On a two-axis test table, the level axis runs between two cast heads, and each head stands on a pedestal. Something between head and pedestal has to take up the height error measured at assembly, so that the axis lies level. The pedestal's seat is 170 mm in x and 342 mm in y. Measured from its centre, M12 screws pass at x = −65, 0 and 65, y = ±158, and 8 mm dowels at (33, 145) and (−33, −145) locate the head. Cables rise through a 100 × 250 mm opening in the middle. The joint carries about 2.1 kN and must stay stiff. Forty a year, used indoors.

The height is known only once the heads have been tried on, so this piece must be easy to bring to a measured thickness. It is laser-cut from 2.5 mm S235 sheet and ground on both sides, to 2 mm nominally.

One sheet covers the whole 170 × 342 mm seat. Separate strips under the two rows of screws would have to be matched in thickness; a single sheet is ground in one go. The pressure from 2.1 kN is far below 1 MPa.

The six screw holes are 13.5 mm. The dowel holes are 9 mm for 8 mm pins: the pins locate the head on the pedestal, and the shim must not compete with them. It is oiled, since paint would add an uncertain thickness to a ground face.

The part in build123d (millimetres):

```python
"""Head shim."""

from collections import namedtuple
from functools import cache
from build123d import *

Thread = namedtuple("Thread", "pitch clear counterbore")
METRIC = {3: Thread(0.5, 3.4, 6.5), 4: Thread(0.7, 4.5, 8), 5: Thread(0.8, 5.5, 10), 6: Thread(1, 6.6, 11), 8: Thread(1.25, 9, 15),
          10: Thread(1.5, 11, 18), 12: Thread(1.75, 13.5, 20), 16: Thread(2, 17.5, 26)}
HEAD_T = 170
CABLE_WAY = (100, 250)  # through deck, foot plate, top plate and shim
TOP_W = 342
SHIM_T = 2
HEAD_BOLTS = [(x, y) for y in (158, -158) for x in (-65, 0, 65)]
HEAD_DOWELS, HEAD_DOWEL_D = [(33, 145), (-33, -145)], 8
DOWN = (Align.CENTER, Align.CENTER, Align.MAX)


def face_at(z, below=False):
    """A work plane at that height; holes go into the piece under it, or over it for a face that looks down."""
    return Plane((0, 0, z), (1, 0, 0), (0, 0, -1 if below else 1))


def on(plane, points):
    """Places on a work plane; on a level one, the points keep the piece's own x and y."""
    flip = -1 if plane.z_dir.Z < -0.99 else 1
    return [plane.location * Pos(x, flip * y) for x, y in points]


def holes(plane, points, d, depth):
    with Locations(*on(plane, points)):
        Cylinder(d / 2, depth, align=DOWN, mode=Mode.SUBTRACT)


def seat_plate(width, thickness):
    with BuildSketch() as sketch:
        RectangleRounded(HEAD_T, width, 4)
        RectangleRounded(*CABLE_WAY, 20, mode=Mode.SUBTRACT)
    return Solid.extrude(sketch.face(), (0, 0, thickness))


@cache
def make_head_shim():  # ground to level the tilt axis
    with BuildPart() as part:
        add(seat_plate(TOP_W, SHIM_T))
        holes(face_at(SHIM_T), HEAD_BOLTS, METRIC[12].clear, SHIM_T)
        holes(face_at(SHIM_T), HEAD_DOWELS, HEAD_DOWEL_D + 1, SHIM_T)
    return part.part


result = make_head_shim()
```
